Between motor and brush roller of a robot cleaner we need an intermediate wheel. It takes the motor's pinion and drives a toothed belt.

Positions are from the motor's mounting face. The PA6 pinion has 13 teeth, module 0.6, 20°, profile shift +0.35, spans 2.4 to 6.6 mm and is 18.3 mm from our axis. The belt is GT2, 2 mm pitch, 6 mm wide and 110 mm long. It runs from 6.6 to 12.6 mm to a 32-tooth pulley 30.6 mm away. Motor to roller must be 7.4:1.

The wheel turns on a fixed steel pin, 3 mm across, between a boss at 2.25 mm and a cover at 13.8 mm. The case leaves a radius of 15.6 mm.

The roller runs at 700 rpm and takes 0.15 N m in a jam. 50,000 a year.

The centre distances fix the teeth. 18.3 mm at module 0.6 makes 61 teeth in the pair, so the gear has 48, with a shift of −0.35. The belt's length and centres call for a 16-tooth pulley. Together 48/13 × 32/16 = 7.4.

Gear and pulley are one acetal moulding, which needs no joint and runs directly on the pin. In a jam the belt pulls with 75 / 5.1 = 15 N and the gear teeth carry 75 / 14.4 = 5 N, both small. At 1,400 rpm the bore slides at only 0.22 m/s.

The gear's face is 4.2 mm, and its inner side guides one edge of the belt. The pulley runs on to 13.65 mm, which leaves 0.15 mm of play at each end. The bore is 3.15 mm, for a free fit.

A ring-shaped recess 2.1 mm deep in the gear's outer face keeps hub, web and rim between 2.1 and 2.6 mm thick, against uneven shrinkage.

CAD program (CadQuery, mm):

```python
"""Roller idler gear. Gear and small pulley in one.
z = 0 on the gear's outer face, 2.4 from the motor's mounting face; z points away from the motor."""

from math import acos, cos, degrees, pi, radians, sin, tan
import cadquery as cq


def polar(centre, radius, angle):
    return (centre[0] + radius * cos(radians(angle)), centre[1] + radius * sin(radians(angle)))


ORIGIN = (0, 0)
SHIFT = 0.35
GEAR_Z = 2.4
END_PLAY = 0.15
ROLLER_MODULE = 0.6
ROLLER_TEETH = 48
PULLEY_TEETH = (16, 32)
BELT_PITCH = 2
ROLLER_CASE_DEPTH = 13.8
PULLEY_Z = 6.6


def teeth(module, count, shift=0):
    """Involute outline, 20 degrees, with a tooth on +x; a pair has 0.18 module of backlash."""
    pitch, pressure = module * count / 2, radians(20)
    base, root, tip = pitch * cos(pressure), pitch + module * (shift - 1.25), pitch + module * (shift + 1)
    involute = lambda r: tan(acos(base / r)) - acos(base / r)
    half = lambda r: degrees((pi / 2 + 2 * shift * tan(pressure) - 0.09) / count + involute(pitch) - involute(max(r, base)))
    radii = [root, base, 0.65 * base + 0.35 * tip, tip]
    flank = lambda k, hand: [polar(ORIGIN, r, 360 * k / count + hand * half(r)) for r in radii]
    outline = cq.Workplane("XY").moveTo(*flank(0, -1)[1])
    for k in range(count):
        up, down, following = flank(k, -1), flank(k, 1), flank(k + 1, -1)
        outline = (
            outline.threePointArc(up[2], up[3])
            .lineTo(*down[3])
            .threePointArc(down[2], down[1])
            .lineTo(*down[0])
            .lineTo(*following[0])
            .lineTo(*following[1])
        )
    return outline.close()


def pulley_r(count):
    return count * BELT_PITCH / (2 * pi) - 0.25  # GT2: the cords lie 0.25 outside the teeth


def pulley(count, z0, z1):
    grooves = (
        cq.Workplane("XY", origin=(0, 0, z0))
        .polarArray(pulley_r(count) - 0.15, 180 / count, 360, count)
        .circle(1.2 / 2)
        .extrude(z1 - z0)
    )
    return cq.Workplane("XY", origin=(0, 0, z0)).circle(pulley_r(count)).extrude(z1 - z0).cut(grooves)


face, length = PULLEY_Z - GEAR_Z, ROLLER_CASE_DEPTH - END_PLAY - GEAR_Z
lean = face / 2 * tan(radians(2))
recess = (
    cq.Workplane("XZ")
    .polyline([(4.2, 0), (11.2, 0), (11.2 - lean, face / 2), (4.2 + lean, face / 2)])
    .close()
    .revolve(360, (0, 0, 0), (0, 1, 0))
)
idler = (
    teeth(ROLLER_MODULE, ROLLER_TEETH, -SHIFT)
    .extrude(face)
    .cut(recess)
    .union(pulley(PULLEY_TEETH[0], face, length))
    .cut(cq.Workplane("XY").circle(3.15 / 2).extrude(length))
)

result = idler
```
